A plug-in power supply's case must touch the earthed roof of its bay, to hold in radio noise. This piece makes that contact.

- It sits in the case's 0.8 mm steel top, in two parallel slots, each 15 mm long and 1.7 mm wide, 9.0 mm apart between centres, one behind the other.
- The bay's roof passes 1.0 mm above the top. Its edge arrives from the rear slot's side on every insertion.
- The roof may be uneven, so there must be several contacts that move separately.
- An insulating film lies 0.2 mm below the steel top.
- The piece must stay in place even if it is pressed flat, and go in without tools or fasteners.
- Quantity: 50,000 a year.

With only 0.2 mm below the sheet, the piece has to be very thin strip. I take phosphor bronze, 0.05 mm thick and 14 mm wide, which springs well and conducts.

It is an arch over the 7.3 mm land between the slots. Free, it stands 1.9 mm above the top, so a roof at 1.0 mm presses it down by 0.9. Each leg passes through a slot and turns 1.4 mm under the land. Pressed flat, each leg would spread by at most 0.8 mm, so the hooks stay under the steel.

Two slits of 0.5 mm part it into three fingers, each of which follows the roof on its own. The slits stop short of the rear leg, which joins the fingers. The bay's edge therefore meets slopes that rise from a joined root, and no loose end can catch.

It is stamped in a progressive die, with the bends across the grain so that they do not crack.

The model, in CadQuery:

```python
"""Grounding spring. x = 0 is the middle of its width, y runs back from the case's front, and z runs up from the case's underside: the upper face of the steel top, the cover, lies at z = 39.5."""

import cadquery as cq

HEIGHT = 39.5
T = 0.8  # sheet
UNDER = HEIGHT - T  # the cover's underside
SLOT_Y = (33.8, 42.8)
SLOT = (15, 1.7)
SPRING_T, SPRING_W, FINGER_GAP, FINGER_ROOT, SPRING_HOOK, SPRING_RISE = 0.05, 14, 0.5, 0.4, 1.4, 2.7
SPRING_Y, LEG_Y = sum(SLOT_Y) / 2, SLOT_Y[0] + (SLOT[1] - SPRING_T) / 2
SPRING_FOOT, HOOK_R = UNDER - 0.1, 0.15
SPRING_LEG = [(LEG_Y + SPRING_HOOK, SPRING_FOOT, 0), (LEG_Y, SPRING_FOOT, HOOK_R), (LEG_Y, HEIGHT + 0.1, 0.4)]
SPRING_LINE = [*SPRING_LEG, (SPRING_Y, HEIGHT + SPRING_RISE, 3.5), *[(2 * SPRING_Y - y, z, r) for y, z, r in SPRING_LEG[::-1]]]
FINGER_PITCH = (SPRING_W + FINGER_GAP) / 3


def strip(x, line, thickness):
    """The section of a thin strip, from its middle line."""
    half = thickness / 2
    points = [cq.Vector(*p[:2]) for p in line]
    # the normals point out of the spring, whose bends all turn the same way
    normals = [cq.Vector(a.y - b.y, b.x - a.x).normalized() for a, b in zip(points, points[1:])]
    bends = []
    for corner, (_, _, radius), n1, n2 in zip(points[1:-1], line[1:-1], normals, normals[1:]):
        middle = (n1 + n2).normalized()
        bends.append((corner - middle * (radius / middle.dot(n1)), radius, (n1, middle, n2)))

    start, end = normals[0] * half, normals[-1] * half
    outer_start, inner_start = points[0] + start, points[0] - start
    outer_end, inner_end = points[-1] + end, points[-1] - end

    face = cq.Workplane("YZ", origin=(x, 0, 0)).moveTo(outer_start.x, outer_start.y)
    for centre, radius, directions in bends:
        a, b, c = (centre + n * (radius + half) for n in directions)
        face = face.lineTo(a.x, a.y).threePointArc(b, c)
    face = face.lineTo(outer_end.x, outer_end.y).lineTo(inner_end.x, inner_end.y)
    for centre, radius, directions in reversed(bends):
        a, b, c = (centre + n * (radius - half) for n in reversed(directions))
        face = face.lineTo(a.x, a.y).threePointArc(b, c)
    return face.lineTo(inner_start.x, inner_start.y).close()


crown, knee = (cq.Vector(*p[:2]) for p in SPRING_LINE[3:5])
spring = strip(0, SPRING_LINE, SPRING_T).extrude(SPRING_W / 2, both=True)

# two slits part the three fingers, which the rear leg joins
root = knee + (crown - knee).normalized() * FINGER_ROOT
slit_line = [*SPRING_LINE[:4], (root.x, root.y, 0)]
for s in (-1, 1):
    slit = strip(s * FINGER_PITCH / 2, slit_line, 3 * SPRING_T).extrude(FINGER_GAP / 2, both=True)
    spring = spring.cut(slit)

result = spring
```
